We need a lid for the underside of the robot's base. It keeps fingers and dirt away from the motor and belt inside, and it carries one harness clip.

Datum: the base's axis on its mounting face; x right, y back. The base has a recess 4 mm deep from x = -56 to 56 and y = -60 to 130, with 14 mm corners. Inside it is an opening of 92 x 168. Six M4 threads stand in the recess floor at x = ±51, y = -25, 35 and 108. Button heads on them are 2.2 mm high. The base is bolted down on a flat steel plate, so nothing may reach the mounting face.

The clip holds a 16 mm cable bundle that twists as the robot turns. It is screwed to a bought M3 spacer, 4.2 across and 8 long, standing inside the base at x = 20, y = 66.

Dry room; 1,000 a year.

The height decides the sheet. Of the 4 mm recess the screw heads take 2.2, so the lid may be 1.8 thick at most. I take 1.5 mm S235, which leaves 0.3 under the heads.

A flat outline with a few holes suits laser cutting, with no tool to pay for. The edge follows the recess with 0.4 mm of play all round, 111.2 x 189.2, and laps the opening by more than 9 mm on every side. Six holes of 4.5 clear the M4 screws.

The spacer has to stand firm against the twist of the cables. A plain press fit of the 4.2 body in a 4.16 hole wouldn't assure that: a bought spacer's diameter can vary by 0.1, more than the 0.04 of interference, and only 1.5 mm of smooth wall would keep it from turning with the clip's screw. So I take a self-clinching spacer in a hole of 4.25. Its hexagonal head is squeezed flush into the underside and can't turn there. No screw head is needed below. Steel holds a clinched spacer in thin sheet better than aluminium would. The weight, about 245 g, hardly counts at the bottom of the robot. Zinc plating is enough for a dry room.

CAD program (CadQuery, mm):

```python
"""Bottom plate. x and y are the base's; z = 0 is the plate's underside, 2.5 mm above the base's mounting face."""

import cadquery as cq

CLEAR = {2: 2.4, 2.5: 2.9, 3: 3.4, 4: 4.5, 5: 5.5, 6: 6.6, 8: 9, 10: 11}

BUNDLE = dict(Large=16, Middle=13, Small=8)
CLIP_REACH = {size: d / 2 + 6 for size, d in BUNDLE.items()}
J1_CLIP = (34, 66)
BOTTOM_HALF = 56
BOTTOM_FRONT = -60
BOTTOM_BACK = 130
BOTTOM_T = 1.5
BOTTOM_SCREWS = [(x, y) for x in (-51, 51) for y in (-25, 35, 108)]
STANDOFF_D = 4.2
STANDOFF_HOLE = STANDOFF_D + 0.05  # for a self-clinching spacer, whose hexagonal head is squeezed flush into the underside
J1_CLIP_POST = (J1_CLIP[0] - CLIP_REACH["Large"], J1_CLIP[1])
INSET = 0.4

result = (
    cq.Workplane("XY")
    .center(0, (BOTTOM_FRONT + BOTTOM_BACK) / 2)
    .rect(2 * (BOTTOM_HALF - INSET), BOTTOM_BACK - BOTTOM_FRONT - 2 * INSET)
    .extrude(BOTTOM_T)
    .edges("|Z")
    .fillet(14 - INSET)
)

screw_holes = cq.Workplane("XY").pushPoints(BOTTOM_SCREWS).circle(CLEAR[4] / 2).extrude(BOTTOM_T)
standoff_hole = cq.Workplane("XY").pushPoints([J1_CLIP_POST]).circle(STANDOFF_HOLE / 2).extrude(BOTTOM_T)

result = result.cut(screw_holes).cut(standoff_hole)
```
